We need 2,000 pads a year to seal and grip the back of a wet, upright 200 mm wafer on a robot's rigid vacuum blade, at up to 80 kPa and 10 to 60 °C, in deionised water and polishing slurry, with brief alcohol wipes. Measured from the middle of the blade's front edge, the flat tip runs 32 mm back and is 55 mm across at its widest, with 16 mm front corner radii and flanks closing in by 5° each; its round-ended port, 28 mm across by 4 mm along, is centred 15 mm back. The pad is placed by hand within 1.5 mm without overhanging the flat or covering the port, keeps the wafer 0.4 to 1.0 mm off the blade, still seals with a 4 mm nick in its outer edge, and holds 1.6 N along the blade at 60 kPa with a wet friction of 0.2.

Placing error governs the plan shape. I set the outline 2.5 mm inside the blade's flat, which gives 50 × 27 mm, 13.5 mm front radii and sides leaning 5°.

The slot, 33.3 × 9.2 mm, clears the port by about 2.5 mm all round. Its 288 mm² clamps with 17 N at 60 kPa, so the wafer slips at about 3.5 N. The land narrows to about 7.7 mm, which leaves 3.7 mm behind a 4 mm nick.

The material is solid EPDM, 0.5 mm thick, because it bears water, polishing slurry and brief alcohol wipes. A 0.1 mm adhesive film holds and seals it on the blade, so the wafer sits about 0.6 mm off. A 0.1 mm liner makes the blank 0.7 mm thick.

A steel-rule die cuts all plies in one stroke, so every edge is flush and the section is the same throughout. At 2,000 a year this cheap tool pays where a mould would not.

CAD program (CadQuery, mm):

```python
"""Pad. Rubber, adhesive film and liner, laminated first and cut as one, so that their edges are flush.
The slot frames the blade's vacuum port; the flat top seals on the back of a 200 mm wafer (SEMI M1).
The origin is the middle of the pad's own front edge, 2.5 mm behind the blade's, at the underside of the liner."""

from math import radians, tan
import cadquery as cq

LENGTH = 50  # across the blade, along y
WIDTH = 27  # along the blade, from the front edge at x = 0 toward the arm
NOSE_RADIUS = 13.5
SIDE_ANGLE = 5  # the short sides lean in toward the rear edge
SLOT_LENGTH = 33.3
SLOT_WIDTH = 9.2
REAR_BORDER = 10
SLOT_X = WIDTH - REAR_BORDER - SLOT_WIDTH / 2
LINER_THICKNESS = 0.1  # white release liner, peeled off at fitting
FILM_THICKNESS = 0.1  # double-coated adhesive film, which holds and seals the pad on the blade
RUBBER_THICKNESS = 0.5  # with film and a 1.5 blade, under the 2.5 that a 200 mm cassette allows
HEIGHT = LINER_THICKNESS + FILM_THICKNESS + RUBBER_THICKNESS
FRONT_Y = LENGTH / 2 - NOSE_RADIUS + NOSE_RADIUS * tan(radians(45 + SIDE_ANGLE / 2))
REAR_Y = FRONT_Y - WIDTH * tan(radians(SIDE_ANGLE))
FRONT_CORNERS = [(0, FRONT_Y), (0, -FRONT_Y)]
REAR_CORNERS = [(WIDTH, -REAR_Y), (WIDTH, REAR_Y)]

slot = (
    cq.Workplane("XY")
    .center(SLOT_X, 0)
    .slot2D(SLOT_LENGTH, SLOT_WIDTH, angle=90)
    .extrude(HEIGHT)
)

pad = (
    cq.Workplane("XY")
    .polyline(FRONT_CORNERS + REAR_CORNERS)
    .close()
    .extrude(HEIGHT)
    .edges("|Z and <X")
    .fillet(NOSE_RADIUS)
    .cut(slot)
)

result = pad
```
